- Sits between two needle cages, K43 x 48 x 27, inside a planet gear, and keeps both needle rows away from the shaft's oil holes.
- Around it is the gear's hardened bore, 48.02 mm. Through it runs a 43 mm shaft.
- The gear is 57 mm wide. The thrust washers at its ends stand 57.4 mm apart, and the cages must not be pinched.
- Taking the gear's mid-plane as datum, two 4 mm oil holes open from the shaft at 0, countersunk to 5.2 mm. The needles begin 2 mm in from each cage's end.
- Oil has to spread from those holes to both rows.
- The only load is light rubbing from the cage rims, in oil, at up to 274 rpm.
- Yearly need: 9,000.

Two cages take 54 of the gear's 57 mm, so the spacer is 3 mm wide and the washers' 0.4 mm of play stays free. The needles then start 3.5 mm from the middle, clear of the countersinks, which end at 2.6 mm.

The gear's bore guides it: at 47.8 mm outside it has 0.11 mm clearance all round. The 44.5 mm bore stands 0.75 mm off the shaft, and oil from the holes spreads through that gap to both sides.

It carries almost nothing, so mild steel is enough. I turn and bore it from tube, part it off and tumble it to take the burrs off edges that rub on the cages. The wall is 1.65 mm.

CAD program (OpenSCAD, mm):

```openscad
// Cage spacer.

$fn = 192;

GEAR_W = 57;
CAGE_W = 27;
SPACER_D = 47.8;
SPACER_BORE = 44.5;
SPACER_W = GEAR_W - 2 * CAGE_W;

eps = 0.01;

difference() {
    cylinder(d = SPACER_D, h = SPACER_W, center = true);
    cylinder(d = SPACER_BORE, h = SPACER_W + 2 * eps, center = true);
}
```
